Design the flywheel of a child's spinning top, 20,000 a year. It is glued on a wooden spindle with an 8.4 mm seat and rests on a 20 mm shoulder, which is the datum; the floor lies 26 mm below. A ring with a flat base, 17 mm across, is glued on the same seat and must sit 19 mm above the datum. The top spins at 2,000 rpm and more, within reach of fingers, and should be able to lean 40 degrees on its 3.5 mm ball tip before the rim touches the floor. The flywheel may weigh 38 g and measure 80 mm across, and its joint must hold a straight pull of 90 N.

Spin should last, so the mass belongs far out, but the mass limit and the fingers rule out a thick, sharp-edged rim. I choose a beech lens 70 mm across: 19 mm thick at the hub, as the ring requires, with both faces curved at 90 mm radius down to a 3 mm rim rounded to 2 mm. It weighs about 30 g. The rim touches the floor at a lean of about 45 degrees.

Flat lands 20 mm across seat it squarely on the shoulder and carry the ring. The 8.5 mm bore leaves 0.1 mm for glue; 90 N over its 19 mm length is only about 0.2 MPa. A countersink of 9.5 mm underneath clears the corner at the shoulder and takes spare glue.

It is turned on the end of a rod, with bore, faces and rim in one chucking, and then parted off. That keeps it true to the bore. Paint follows; the bore stays bare for its glue.

CAD program (FreeCAD, mm):

```python
"""Disc."""

import math

import FreeCAD as App
import Part
from FreeCAD import Vector

HUB_D = 20  # the spindle's shoulder and the disc's flat lands
SEAT_D = 8.5  # the bore, for the spindle's 8.4 seat
DISC_D = 70
DISC_T = 19
LENS_R = 90  # both faces alike
RIM_T = 3  # before it is rounded
RIM_R = 2
SEAT_SINK_D = 9.5  # clears the corner at the spindle's shoulder and takes spare glue


def arc_middle(centre, radius, start, end):
    """The point halfway along the shorter arc from start to end."""
    return centre + ((start + end) * 0.5 - centre).normalize() * radius


def opposite(point):
    """The same point on the lower face."""
    return Vector(point.x, 0, DISC_T - point.z)


# centre of the upper face's arc, from its chord between land and rim
land = Vector(HUB_D / 2, 0, DISC_T)
rim = Vector(DISC_D / 2, 0, (DISC_T + RIM_T) / 2)
chord = rim - land
inward = Vector(chord.z, 0, -chord.x).normalize()
lens_centre = (land + rim) * 0.5 + inward * math.sqrt(LENS_R**2 - (chord.Length / 2) ** 2)

# the rim's rounding, tangent to the lens and to the rim
round_x = DISC_D / 2 - RIM_R
round_z = lens_centre.z + math.sqrt((LENS_R - RIM_R) ** 2 - (round_x - lens_centre.x) ** 2)
round_centre = Vector(round_x, 0, round_z)
lens_end = lens_centre + (round_centre - lens_centre).normalize() * LENS_R
rim_end = Vector(DISC_D / 2, 0, round_z)

lens_middle = arc_middle(lens_centre, LENS_R, land, lens_end)
round_middle = arc_middle(round_centre, RIM_R, lens_end, rim_end)

profile = Part.Wire(
    [
        Part.makeLine(Vector(0, 0, 0), Vector(0, 0, DISC_T)),
        Part.makeLine(Vector(0, 0, DISC_T), land),
        Part.Arc(land, lens_middle, lens_end).toShape(),
        Part.Arc(lens_end, round_middle, rim_end).toShape(),
        Part.makeLine(rim_end, opposite(rim_end)),
        Part.Arc(opposite(rim_end), opposite(round_middle), opposite(lens_end)).toShape(),
        Part.Arc(opposite(lens_end), opposite(lens_middle), opposite(land)).toShape(),
        Part.makeLine(opposite(land), Vector(0, 0, 0)),
    ]
)

disc = Part.Face(profile).revolve(Vector(0, 0, 0), Vector(0, 0, 1), 360)
seat = Part.makeCylinder(SEAT_D / 2, DISC_T + 2, Vector(0, 0, -1))
sink = Part.makeCone(SEAT_SINK_D / 2, 0, SEAT_SINK_D / 2)  # 90 degrees
disc = disc.cut(seat).cut(sink)

result = disc
Part.show(result)
```
